This is one of two flat sides that cross at a right angle and hold up a small round desk clock. Lengths run forward from the crossing, heights from the desk.

- The other side is sheet 5 ± 0.15 mm thick. It comes down from above, open from the desk to 38.15 mm and solid above that. The two are joined for good, and both must stand on the desk.
- The clock's rim, rounded 2 mm, bears at (56.4, 27.9) on a slope that rises forward at 55°.
- The back of its disc lies on the line from (50.5, 19.5) to (43.9, 37).
- Its movement leans on the line from (19.2, 37) to (-4.7, 100). The case's lowest edge is 41.7 mm high.
- Worst load: 34 N square onto the 55° slope, with 21 N on the rests behind.
- The clock lifts straight out, but must be caught if pulled forward.
- The clock's face must stay visible.
- Length: 135 mm at most.
- Quantity: 300 a year.

The face must stay visible, so I use clear acrylic, 5 mm thick. Laser cutting leaves its edges clear and needs no tooling. The piece is annealed at 80 °C before cementing, since cement crazes stressed edges.

The slot opens upward and is 5.3 mm wide, so a 5.15 mm sheet still enters. It ends at 37.85 mm, which leaves 0.3 mm to the other side's slot end, so both soles reach the desk. Small round reliefs clear its inner corners.

The foot is centred at 56.5 mm, under the rim's contact. Between the seat's root and the arch, the neck is 6.8 mm high: 34 N × 12.3 mm / (5 × 6.8² / 6) = 11 MPa in bending, against about 70 MPa at break. A curled hook in front of the seat catches the rim.

The slot leaves a slender horn in front of it, ending about 76 mm up. It is fragile until the joint is cemented.

CAD program (CadQuery, mm):

```python
"""Left side."""

from math import cos, radians, sin, tan
import cadquery as cq

DIAL_D, DIAL_EDGE_R, LEAN = 125, 2, 15
DIAL_T = 6
DRAFT = 1
CASE_T = 16
CUSHION_T = 1
SQUEEZE = 0.12
SIDE_T, SPLAY = 5, 45
FOOT_AT, FOOT_W, FOOT_H, FOOT_RISE = 56.5, 22, 6.5, 1.5
WAIST_W, WAIST_H, NOTCH_W, NOTCH_H = 15.5, 11, 5.5, 3
THROAT, BELLY, CURL = (69.5, 18.5), (74.5, 20.2), (81.5, 31)
HOOK_TIP, HOOK_ROOT = (68, 40.5), (72, 33)
LEDGE, LIP_R = (70.3, 28.5), 0.8
SEAT_ROOT, SEAT_SLOPE, SEAT_L, SEAT_R = (50.5, 19.5), 55, 13, 1.5  # vee seat for the dial's rim
EASEL_H, SPINE, HEEL, SHELF_H = 100, 24, 40, 37
ARCH_FOOT, ARCH_TOP = (16, 0), (40.5, 16.5)
SLOT_W, SLOT_END, SLOT_GAP, RELIEF_D = SIDE_T + 0.3, 38, 0.3, 2  # halving joint, with room for its cement
CASE_Z = -DIAL_T - CUSHION_T + SQUEEZE
BACK_Z = CASE_Z - CASE_T


def turned(vector, axis, angle):
    """The vector turned about an axis through the origin."""
    return cq.Vector((cq.Location((0, 0, 0), axis, angle) * cq.Location(vector)).toTuple()[0])


UP, FRONT = turned((0, 0, 1), (1, 0, 0), -LEAN), turned((0, -1, 0), (1, 0, 0), -LEAN)
SEAT = turned((SEAT_ROOT[0], -SIDE_T / 2, SEAT_ROOT[1]), (0, 0, 1), -SPLAY)
FLANK = turned(turned((0, 0, 1), (0, 1, 0), -SEAT_SLOPE), (0, 0, 1), -SPLAY)
RIM_L = DIAL_T - DIAL_EDGE_R
FACE_R = DIAL_D / 2 - DIAL_EDGE_R - RIM_L * tan(radians(DRAFT))
SEAT_TO_CENTRE = (DIAL_EDGE_R + FACE_R * FLANK.cross(FRONT).Length + SEAT.x * FLANK.x - RIM_L * FLANK.dot(FRONT)) / FLANK.dot(UP)
FACE = cq.Location((0, SEAT.y, SEAT.z), (1, 0, 0), 90 - LEAN) * cq.Location((0, SEAT_TO_CENTRE, DIAL_T))


def back_rest(height, z):
    """The point of a side's edge that lies against the clock at this level: the back of the dial or of the movement."""
    back = (FACE * cq.Location((0, 0, z))).toTuple()[0]
    y = back[1] + (height - back[2]) * tan(radians(LEAN))
    return SEAT_ROOT[0] - (y - SEAT.y) / sin(radians(SPLAY)), height


def seat_flank(length):
    """The point so far up the front flank of the seat."""
    return (SEAT_ROOT[0] + length * cos(radians(SEAT_SLOPE)),
            SEAT_ROOT[1] + length * sin(radians(SEAT_SLOPE)))


slot_way = 1

toe, instep = FOOT_AT + FOOT_W / 2, FOOT_AT - FOOT_W / 2
front, rear = FOOT_AT + WAIST_W / 2, FOOT_AT - WAIST_W / 2
lip, slot_end = seat_flank(SEAT_L), SLOT_END - slot_way * SLOT_GAP / 2
shelf_front, shelf_back = back_rest(SHELF_H, -DIAL_T), back_rest(SHELF_H, BACK_Z)
top = back_rest(EASEL_H, BACK_Z)

side = (
    cq.Workplane("XY")
    .moveTo(instep, 0)
    .lineTo(FOOT_AT - NOTCH_W / 2, 0)
    .lineTo(FOOT_AT, NOTCH_H)
    .lineTo(FOOT_AT + NOTCH_W / 2, 0)
    .lineTo(toe, 0)
    .lineTo(toe, FOOT_H)
    .lineTo(front, FOOT_H + FOOT_RISE)
    .lineTo(front, WAIST_H)
    .tangentArcPoint(THROAT, relative=False)
    .lineTo(*BELLY)
    .tangentArcPoint(CURL, relative=False)
    .tangentArcPoint(HOOK_TIP, relative=False)
    .lineTo(*HOOK_ROOT)
    .tangentArcPoint(LEDGE, relative=False)
    .tangentArcPoint(lip, relative=False)
    # seat, shelf under the movement, spine that the movement leans on, heel
    .lineTo(*SEAT_ROOT)
    .lineTo(*shelf_front)
    .lineTo(*shelf_back)
    .lineTo(*top)
    .lineTo(-SPINE, EASEL_H)
    .lineTo(-HEEL, 0)
    .close()
    .extrude(SIDE_T / 2, both=True)
)

# arch between heel and foot
arch = (
    cq.Workplane("XY")
    .moveTo(instep, 0)
    .lineTo(instep, FOOT_H)
    .lineTo(rear, FOOT_H + FOOT_RISE)
    .lineTo(rear, WAIST_H)
    .tangentArcPoint(ARCH_TOP, relative=False)
    .tangentArcPoint(ARCH_FOOT, relative=False)
    .close()
    .extrude(SIDE_T / 2, both=True)
)
side = side.cut(arch)

# rounded corners of the foot, then of the rest of the outline
side = (
    side.edges("|Z")
    .edges(cq.selectors.BoxSelector((instep - 1, -1, -1), (toe + 1, WAIST_H - 1, 1)))
    .fillet(1)
)
for corner, radius in (
    (SEAT_ROOT, SEAT_R),
    (shelf_front, 5),
    (shelf_back, 5),
    (top, 3),
    ((-SPINE, EASEL_H), 10),
    ((-HEEL, 0), 2),
    (HOOK_TIP, 0.5),
    (lip, LIP_R),
):
    side = side.edges("|Z").edges(cq.selectors.NearestToPointSelector((*corner, 0))).fillet(radius)

slot = (
    cq.Workplane("XY")
    .center(0, slot_end + slot_way * EASEL_H / 2)
    .rect(SLOT_W, EASEL_H)
    .extrude(SIDE_T / 2, both=True)
)
side = side.cut(slot)
side = (
    side.edges("|Z")
    .edges(cq.selectors.BoxSelector((-SLOT_W / 2 - 0.1, slot_end + 1, -1), (SLOT_W / 2 + 0.1, EASEL_H, 1)))
    .fillet(1)  # lead-in
)
relief = (
    cq.Workplane("XY")
    .pushPoints([(-SLOT_W / 2, slot_end), (SLOT_W / 2, slot_end)])
    .circle(RELIEF_D / 2)
    .extrude(SIDE_T / 2, both=True)
)

result = side.cut(relief)
```
